This is the pipe section of a gas flowmeter; it also carries the sensor and the transmitter. Datum: where pipe and sensor axes cross.
- Flanges of 56.5 mm outside and 49.2 mm bore are welded on, 204 mm upstream and 100 mm downstream.
- The sensor's 15.8 mm guide enters from above. It seals on a copper ring, 16 x 22 x 1.5, whose underside lies at 85.5. An M30 x 1.5 nut, threaded from 90 to 100, pulls it down with 17 kN. Its 3 mm key points downstream at 90.5 and reaches 12.2 from the axis.
- The transmitter's neck stands on an insulating ring, 30.2 by 54.6, at 70. Three M5 screws on a 42 mm circle reach 8.8 deep, the first 90° clockwise from downstream. Its O-ring, 54 x 2.5, sits at 64 to 67.4 in a 57.9 mm groove.

Proof pressure is 60 bar, gas reaches 180 °C, and the neck brings 50 Nm to the flat at 70 (250 N, 202 mm above it). We need 3,000 a year.

Pipe and boss are one investment casting in 316L. A welded-on boss would add a saddle weld to make and inspect on each piece, and 3,000 a year carries a wax tool.

The pipe has some 5.5 mm of wall in the middle. Its ends are turned to the flanges' 56.5 mm, which leaves 3.65 mm: 6 MPa x 24.6 / 3.65 = 40 MPa at proof test. The boss blends into the pipe at R3.

The boss is turned to 53.9 mm, so the O-ring is squeezed to 2 mm, and a 2 mm lead-in at its top spares the rubber. Above the flat at 70 a 30 mm nose rises to 102 and takes the nut's thread. Inside are a 16 mm port and a 22.2 mm recess down to the ring's seat. The keyway is 4 mm wide and stops at 88, so it never cuts the seat. The three tapped holes are threaded 10.5 mm deep, 1.7 mm more than the screws reach.

The model, in CadQuery:

```python
"""Measuring tube."""

import cadquery as cq

LENGTH = 400
SENSOR_Y = 252
LEAD_W, LEAD_L = 1, 2  # lead-in for an O-ring
PLAY = 0.05  # a side, taken off each spigot
WELD_R = 28.25
BORE_R = 24.6
FLANGE_H = 48
PIPE_R, TURNED_R, WELD_LAND, TURNED_L = 30.15, 29.5, 9, 63
TUBE_FROM, TUBE_TO = FLANGE_H - SENSOR_Y, LENGTH - FLANGE_H - SENSOR_Y
TUBE_END = [(WELD_R, 0), (WELD_R, WELD_LAND - 1), (TURNED_R, WELD_LAND), (TURNED_R, TURNED_L), (PIPE_R, TURNED_L)]
BOSS_R, BOSS_BLEND = 27, 3
BOSS_H = 70
NOSE_R = 15
NOSE_H = 102
PORT_R, SEAT_R, SEAT_Z = 8, 11.1, 85.5  # seat of a DIN 7603 ring 16 x 22
NECK_SCREWS = cq.Workplane(origin=(0, 0, BOSS_H)).polarArray(21, 0, 360, 3)
NECK_TAP = 5
NECK_TAP_DEPTH = 10.5
BOSS_TOP = [(NOSE_R - 1, NOSE_H), (NOSE_R, NOSE_H - 1), (NOSE_R, BOSS_H), (BOSS_R - LEAD_W, BOSS_H), (BOSS_R - PLAY, BOSS_H - LEAD_L)]
KEYWAY_D, KEYWAY_L = 4, 14


def tapped(depth, d, pitch):
    """A blind thread below z = 0, with the tap drill running on."""
    core = (d - pitch) / 2
    return (
        cq.Workplane("XZ")
        .polyline([(0, 0), (d / 2, 0), (d / 2, -depth), (core, -depth), (core, -depth - 2), (0, -depth - 2.6)])
        .close()
        .revolve(360, (0, 0), (0, 1))
    )


def tee(end, boss):
    """The outside of the pipe, with this profile at both ends, and a boss of that profile blended into it."""
    pipe = (
        cq.Workplane("YZ")
        .polyline([
            (TUBE_FROM + end[0][1], 0),
            *[(TUBE_FROM + s, -r) for r, s in end],
            *[(TUBE_TO - s, -r) for r, s in end[::-1]],
            (TUBE_TO - end[0][1], 0),
        ])
        .close()
        .revolve(360, (0, 0), (1, 0))
    )
    neck = (
        cq.Workplane("XZ")
        .polyline([(0, boss[0][1]), *boss, (BOSS_R - PLAY, 0), (0, 0)])
        .close()
        .revolve(360, (0, 0), (0, 1))
    )
    return pipe.union(neck).edges("%BSPLINE").fillet(BOSS_BLEND)


tube = tee(TUBE_END, BOSS_TOP).cut(cq.Workplane("XZ").circle(BORE_R).extrude(LENGTH, both=True))
tube = (
    tube.faces(">Z")
    .workplane(origin=(0, 0, 0))
    .cboreHole(2 * PORT_R, 2 * SEAT_R, NOSE_H - SEAT_Z, NOSE_H)
)
tube = (
    tube.faces(">Z")
    .workplane(origin=(0, 0, 0))
    .center(0, SEAT_R)  # the keyway sets the probes across the flow
    .hole(KEYWAY_D, KEYWAY_L)
)
neck_thread = tapped(NECK_TAP_DEPTH, NECK_TAP, 0.8).val()
tube = tube.cut(NECK_SCREWS.eachpoint(lambda loc: neck_thread.moved(loc)))

result = tube
```
